This pulley turns the spiral of a dough mixer. Heights count up from the lower end of its hub.

- Three XPZ belts come from a motor pulley of 56 mm pitch diameter, at heights 18, 30 and 42 mm. With the motor at 1,330 rpm the spiral must make 230 to 260 rpm.
- Torque 86 Nm, reversible.
- Shaft 30 mm, key 8 x 7 x 40, with an end washer at height 50 mm. The hub stands on a sprocket.
- That sprocket's chain runs just below: its plates reach up to height 3.4 mm and come within 24.6 mm of the shaft's axis. The chain leads to a wheel under the pulley's rim.
- Side walls stand 165 mm from the axis, and an 8 mm thick belt must pass between rim and wall. The lid is at height 63 mm.
- 300 a year, in a closed, dry head.

A pitch diameter of 300 mm gives 1,330 x 56/300 = 248 rpm. The rim is then 304 mm across and leaves 13 mm to the wall for an 8 mm belt.

The chain shapes the underside. The rim starts 10 mm above the hub's end, so the chain runs beneath it. The hub is 58 mm across, which would hit the chain's plates, so its lowest 7 mm is turned down to 46 mm.

Machining this from solid would turn most of it into chips. I have it sand cast in grey iron: a 40 mm wide rim, an 8 mm web with six 66 mm holes to save weight, and 3° of draft. The hub is cast solid and freezes after the thin web, so the foundry must feed it separately.

Grooves and bore are turned in one chucking, so they run true together. The keyway is broached. Under the 10 mm grooves at least 6 mm of rim remains.

The part in CadQuery (millimetres):

```python
"""Spiral pulley."""

from math import radians, tan
import cadquery as cq

BORE = 30
KEY_W = 8
KEY_TOP = 3.3
LARGE_PD = 300
BELT_W = 9.7
GROOVE_DEPTH = 10
LARGE_VEE = 38
PULLEY_W, PULLEY_L, PULLEY_HUB, PULLEY_RIM, PULLEY_WEB, GROOVES = 40, 50, 58, 17, 8, (8, 20, 32)
PULLEY_NECK, PULLEY_NECK_L = 46, 7
PULLEY_MID, PULLEY_HOLES, DRAFT = PULLEY_L - PULLEY_W / 2, (6, 84, 33), tan(radians(3))  # holes: number, circle and own radius


def turned(*corners):
    """A body of revolution about z from its (radius, z) corners."""
    return cq.Workplane("XZ").polyline(corners).close().revolve(360, (0, 0, 0), (0, 1, 0))


def ring(outside, bore, height):
    return cq.Workplane("XY").circle(outside / 2).circle(bore / 2).extrude(height)


def keyed_bore(d=BORE):
    key = cq.Workplane("XY").box(d / 2 + KEY_TOP, KEY_W, 200, centered=(False, True, True))
    return cq.Workplane("XY").circle(d / 2).extrude(100, both=True).union(key)


def vee(pd, z, depth, angle=LARGE_VEE):
    """(radius, z) corners of a belt's groove."""
    top, bottom = BELT_W / 2, BELT_W / 2 - depth * tan(radians(angle / 2))
    return [(pd / 2 + 2, z - top), (pd / 2 + 2, z + top), (pd / 2 + 2 - depth, z + bottom), (pd / 2 + 2 - depth, z - bottom)]


def pulley_body():
    """The casting's rim, web and hub."""
    outer, inner, hub, web = LARGE_PD / 2 + 2, LARGE_PD / 2 + 2 - PULLEY_RIM, PULLEY_HUB / 2, PULLEY_WEB / 2
    side, below = PULLEY_W / 2, PULLEY_MID
    upper = [(outer, side), (inner + side * DRAFT, side), (inner + web * DRAFT, web), (hub - web * DRAFT, web), (hub - side * DRAFT, side), (0, side)]
    lower = [(0, -below), (hub - below * DRAFT, -below), *[(r, -z) for r, z in upper[3::-1]]]
    count, radius, hole = PULLEY_HOLES
    section = (
        cq.Sketch()
        .polygon([*upper, *lower, upper[0]])
        .vertices(cq.selectors.BoxSelector((0, -web - 1, -1), (outer, web + 1, 1)))
        .fillet(5)
    )
    body = cq.Workplane("XZ").placeSketch(section).revolve(360, (0, 0, 0), (0, 1, 0))
    opening = turned((0, -web), (hole + web * DRAFT, -web), (hole, 0), (hole + web * DRAFT, web), (0, web)).val()
    openings = cq.Workplane("XY").polarArray(radius, 0, 360, count).eachpoint(lambda loc: opening.moved(loc))
    return body.cut(openings).translate((0, 0, PULLEY_MID))


pulley = pulley_body()
for z in GROOVES:
    pulley = pulley.cut(turned(*vee(LARGE_PD, PULLEY_L - z, GROOVE_DEPTH)))
pulley = pulley.cut(ring(PULLEY_HUB, PULLEY_NECK, PULLEY_NECK_L))  # clears the chain
pulley = pulley.cut(keyed_bore())

result = pulley
```
